- Carries a motor magnet and a propeller in a flooded pod under a pool robot. Datum: the propeller end, in mm.
- Propeller hub: grips the first 7.6 mm and must not slip round. It is held axially by an M2.5 x 8 screw in the shaft's end, through 2.5 mm of hub.
- Rear bush: 5 mm bore, from 19 to 24.
- Magnet: 5 mm bore, from 25 to 45, glued on, with a 0.5 mm shim at each end.
- Front bush: 5 mm bore, from 46 to 51. The pod is closed at 54.
- Running: 1,300 rpm both ways, 0.008 N m, 0.04 N m at stall, 1.5 N of thrust.
- The bushes are polymer, lubricated by chlorinated pool water.
- Two per robot, 40,000 a year.

Stall torque twists a 5 mm shaft to only about 1.6 MPa, so corrosion and the bush surface decide the material, not strength. Stainless 316 stands chlorinated water, and turned bar gives the round surface that polymer bushes need.

The shaft is 4.96 mm across, a running fit in the bushes and a glue gap in the magnet. One diameter runs from end to end, so every piece slides on. It is 52 mm long, which takes it 1 mm past the front bush and leaves 2 mm to the pod's end.

A flat 8 mm long, 4.58 mm over the round, drives the propeller. The end is tapped M2.5 for 7 mm in a 9 mm hole. The screw enters 5.5 mm, so it can't bottom. Between flat and thread 0.85 mm of steel remains. Both ends have 0.3 mm chamfers so that they don't scrape the bushes.

The model, in FreeCAD:

```python
"""Propeller shaft. It stands on its front end at z = 0; the propeller end, the brief's datum, is at z = 52."""

import FreeCAD as App
import Part
from FreeCAD import Vector

SHAFT_D, SHAFT_PLAY, SHAFT_FLAT, SHAFT_CHAMFER = 5, 0.04, 0.4, 0.3
PROP_SHAFT_L = 52
PROP_FLAT_L = 8
PROP_THREAD = (2.5, 7, 9)  # M2.5: its depth, and the drill's


def block(x0, x1, y0, y1, z0, z1):
    return Part.makeBox(x1 - x0, y1 - y0, z1 - z0, Vector(x0, y0, z0))


def post(x, y, start, end, d):
    return Part.makeCylinder(d / 2, end - start, Vector(x, y, start))


def turned(profile):
    """The outline (radius, z) revolved about z."""
    points = [Vector(x, 0, z) for x, z in profile]
    face = Part.Face(Part.makePolygon(points + points[:1]))
    return face.revolve(Vector(0, 0, 0), Vector(0, 0, 1), 360)


def shaft(length, flats):
    """A 5 mm shaft along z from 0 with chamfered ends and flats between the given heights."""
    r = (SHAFT_D - SHAFT_PLAY) / 2
    bar = Part.makeCylinder(r, length)
    bar = bar.makeChamfer(SHAFT_CHAMFER, [e for e in bar.Edges if isinstance(e.Curve, Part.Circle)])
    for z0, z1 in flats:
        bar = bar.cut(block(SHAFT_D / 2 - SHAFT_FLAT, 5, -5, 5, z0, z1))
    return bar


d, threaded, drilled = PROP_THREAD
r, floor = 0.41 * d, PROP_SHAFT_L - drilled
bar = shaft(PROP_SHAFT_L, [(PROP_SHAFT_L - PROP_FLAT_L, PROP_SHAFT_L + 1)])
bar = bar.cut(post(0, 0, PROP_SHAFT_L - threaded, PROP_SHAFT_L, d))
bar = bar.cut(turned([(0, PROP_SHAFT_L), (r, PROP_SHAFT_L), (r, floor), (0, floor - 0.6 * r)]))

result = bar
Part.show(result)
```
